A removable deck closes the top of a robot's electronics box. The box walls are 3 mm thick, too thin to hold screws or a seal, so they need a rim on top.

1. The walls measure 660 × 416 mm outside, with 30 mm corner radii.
2. Positions are from the box's centre. The deck seals with a 4 mm cord in a groove 5.2 mm wide. Its middle line runs at ±312 and ±190, with 16 mm corners.
3. M6 screws hold the deck: seven along each side from −290 to 290 at ±199, and two at each end at ±321, ±125.
4. Two 8 mm dowels at 240, ±199 place the deck, whose bore seals round the arm's turning hub. Dowels in two supports welded inside the box place that hub.
5. The rim stays inside the deck's edge at ±335 and ±213.
6. The opening is as large as the seal allows, for lowering equipment in.
7. Rain and rinsing reach it, and the closed box must be tight to IP67. Yearly need: 6.

A flat ring cut by laser from 8 mm 5052-H32 gives the deck one level seat and welds to the walls. The M6 screws get 8 mm of thread, where the wall's own 3 mm edge is too narrow to hold them.

Outside, the ring stands 3 mm beyond the walls, which leaves a ledge for the weld. Inside, the opening is 612 × 368 mm with 10 mm corners. Its edge runs parallel to the cord, 6 mm from its middle line, so 3.4 mm of seat remains beside the groove even in the corners.

The screws lie outside the cord but inside the walls, so their through threads need a sealing thread locker. The dowel holes pass through there too, so the dowels are pressed in with a sealing retaining compound. Screw and dowel holes are drilled in a jig after the ring is welded in, since welding would shift them. The dowel holes are drilled undersize, then reamed to 8 H7 in one set-up with those in the arm's supports, which keeps the deck's bore true to the hub.

CAD program (build123d, mm):

```python
"""Box rim. The box's centre lies at x = 195, y = 0, and the ring's underside on z = 0."""

from build123d import *

DOWN = (Align.CENTER, Align.CENTER, Align.MAX)
Z = Vector(0, 0, 1)


def grid(xs, ys):
    return [(x, y) for x in xs for y in ys]


def both(size, middle=0):
    return middle - size, middle + size


def spread(first, last, count):
    return [first + (last - first) * k / (count - 1) for k in range(count)]


def above(points, z):
    """Places of holes or screws that enter a face at z from above."""
    return [Pos(x, y, z) for x, y in points]


def drill(places, diameter, depth):
    with Locations(*places):
        Cylinder(diameter / 2, depth, align=DOWN, mode=Mode.SUBTRACT)


def layer(sketch, low, high, mode=Mode.ADD):
    """Extrudes a sketch from z = low to z = high."""
    extrude(Pos(0, 0, low) * sketch, high - low, dir=Z, mode=mode)


def block(x, y, z, radius=0, mode=Mode.ADD):
    layer(rectangle(x, y, radius), *z, mode)


def rectangle(x, y, radius=0):
    with BuildSketch() as sketch:
        with Locations((sum(x) / 2, sum(y) / 2)):
            Rectangle(abs(x[1] - x[0]), abs(y[1] - y[0]))
        if radius:
            fillet(sketch.vertices(), radius)
    return sketch.sketch


BOX_X = (-135, 525)
BOX_Y = 208
BOX_R = 30
RIM_Z = 606
RIM_W = 24
DECK_Z = 614
DECK_INSET = 9
DECK_SCREWS = grid(spread(BOX_X[0] + 40, BOX_X[1] - 40, 7), both(BOX_Y - DECK_INSET)) + grid((BOX_X[0] + DECK_INSET, BOX_X[1] - DECK_INSET), (-125, 125))
DECK_PINS, DECK_PIN = grid([435], both(BOX_Y - DECK_INSET)), 8

with BuildPart() as rim:
    block((BOX_X[0] - 3, BOX_X[1] + 3), both(BOX_Y + 3), (0, DECK_Z - RIM_Z), BOX_R + 3)
    block((BOX_X[0] + RIM_W, BOX_X[1] - RIM_W), both(BOX_Y - RIM_W), (0, DECK_Z - RIM_Z), 10, Mode.SUBTRACT)
    drill(above(DECK_SCREWS, DECK_Z - RIM_Z), 6, DECK_Z - RIM_Z)
    drill(above(DECK_PINS, DECK_Z - RIM_Z), DECK_PIN, DECK_Z - RIM_Z)

result = rim.part
```
